- Holds the fixed ends of the lines that feed a moving hydraulic arm on a milling machine.
- Stands on a flat steel plate with two M6 threads, 18 mm apart. The plate's round edge runs 9 mm outside one of them, so the screws sit off the foot's middle and the foot overhangs there.
- Takes seven bought fittings with M12 threads: four hose unions, one oil union and two electrical sockets. All point the same way, parallel to the plate and square to the line through the two threads.
- Each fitting reaches up to 20 mm behind its mounting face. Its nut is 18 mm across flats.
- The M6 screws must be reachable with a straight key.
- Loads: the pull of hanging hoses and the torque of tightening the fittings.
- Oil mist and coolant; 150 a year.

The fittings point parallel to the plate they stand on, so the natural shape is an angle. I laser-cut it from 4 mm S235, bend it once with a 4 mm inside radius, and zinc it against coolant.

The leg is 48 mm wide and 112 mm high. Six 12.5 mm holes stand in two columns, 24 mm apart, and in rows 27, 51 and 75 mm up; the seventh sits above, at 99 mm. The tool sets the 24 mm between rows. An 18 mm nut measures 20.8 mm over its corners, so rows 22 mm apart would still clear the nuts by 1.2 mm, but not all could be tightened: a socket for this nut is about 25 mm across and needs 12.5 + 10.4 = 22.9 mm between centres, 0.9 mm more than such rows have, and a spanner's jaws need more still. At 24 mm the sockets pass with 1.1 mm to spare, while the lines are off. The lowest holes are 27 mm up, well clear of the bend.

The foot is 42 mm long. Its screw holes lie 28 mm behind the leg's front face. The fittings end at 20 mm, so a key passes behind them as long as the machine's lines are off.

CAD program (build123d, mm):

```python
"""Bulkhead."""

from dataclasses import dataclass
from math import radians, tan
from build123d import *

POINT = tan(radians(31))  # a drill's point is this many radii long
CLEARANCE = {4: 4.5, 5: 5.5, 6: 6.6, 8: 9, 10: 11, 16: 17.5}
BULKHEAD_W = 48
BULKHEAD_FOOT = 42
BULKHEAD_H = 112
BULKHEAD_T = 4


def facing(at, way):
    return Location(Plane(at, z_dir=way))


PX = (1, 0, 0)


@dataclass
class Holes:
    """A pattern of like holes. Each place is a mouth, with z out of the metal."""

    name: str
    at: list
    d: float
    depth: float
    pitch: float = 0  # tapped
    reamed: bool = False
    through: bool = False
    seat: tuple = None  # counterbore: diameter, depth
    sink: float = 0  # countersink's diameter

    @property
    def drill(self):
        return round((self.d - self.pitch) * 10 + 0.01) / 10 if self.pitch else self.d - (0.15 if self.d < 10 else 0.2) * self.reamed

    @property
    def drilled(self):
        return self.depth + (0 if self.through else round(3 * self.pitch) + self.reamed)

    @property
    def mouth(self):
        return self.sink or self.d + 0.8 * self.reamed

    def cutter(self):
        r, core = self.d / 2, self.drill / 2
        top = [(self.seat[0] / 2, 0), (self.seat[0] / 2, -self.seat[1]), (r, -self.seat[1])] if self.seat else [(self.mouth / 2, 0), (r, r - self.mouth / 2)]
        floor = [(0, -self.depth)] if self.through else [(core, -self.depth), (core, -self.drilled), (0, -self.drilled - POINT * core)]
        corners = dict.fromkeys([(0, 0), *top, (r, -self.depth), *floor])
        return Solid.revolve(Face(Wire.make_polygon([(x, 0, z) for x, z in corners])), 360, Axis.Z)

    def heads(self, above=0):
        """Where the screws' heads bear."""
        return [at * Pos(0, 0, above - (self.seat[1] if self.seat else 0)) for at in self.at]


def clear(name, at, m, depth, **more):
    return Holes(name, at, CLEARANCE[m], depth, through=True, **more)


def drill(*patterns):
    for holes in patterns:
        cutter = holes.cutter()
        add([cutter.moved(at) for at in holes.at], mode=Mode.SUBTRACT)


def outline(corners, radius=0):
    """A polygon; a third number at a corner is its own radius."""
    with BuildSketch() as sketch:
        Polygon(*[c[:2] for c in corners], align=None)
        for x, y, *own in corners:
            if r := own[0] if own else radius:
                fillet(sketch.vertices().sort_by_distance((x, y, 0))[0], r)
    face = sketch.face()
    return face if face.normal_at().Z > 0 else -face


def prism(face, z0, z1, plane=Plane.XY):
    return Solid.extrude(face.moved(Pos(0, 0, z0)), (0, 0, z1 - z0)).moved(Location(plane))


BULKHEAD_SCREW_XY = [(-28, 14), (-28, -4)]
BULKHEAD_PORTS = [(y, z) for z in (27, 51, 75) for y in (12, -12)] + [(12, 99)]  # four hoses, two leads, oil; a socket passes between the nuts
BULKHEAD_HOLES = [clear("screws", [Pos(x, y, BULKHEAD_T) for x, y in BULKHEAD_SCREW_XY], 6, BULKHEAD_T),
                  Holes("unions", [facing((0, y, z), PX) for y, z in BULKHEAD_PORTS], 12.5, BULKHEAD_T, through=True)]


def angle_section(foot, height, t):
    """A bent angle, as (x, z): the foot lies on z = 0 toward -x, the outside of the leg on x = 0."""
    return outline([(-foot, 0), (0, 0, 2 * t), (0, height), (-t, height), (-t, t, t), (-foot, t)])


with BuildPart() as part:
    add(prism(angle_section(BULKHEAD_FOOT, BULKHEAD_H, BULKHEAD_T), -BULKHEAD_W / 2, BULKHEAD_W / 2, Plane.XZ))
    drill(*BULKHEAD_HOLES)

result = part.part
```
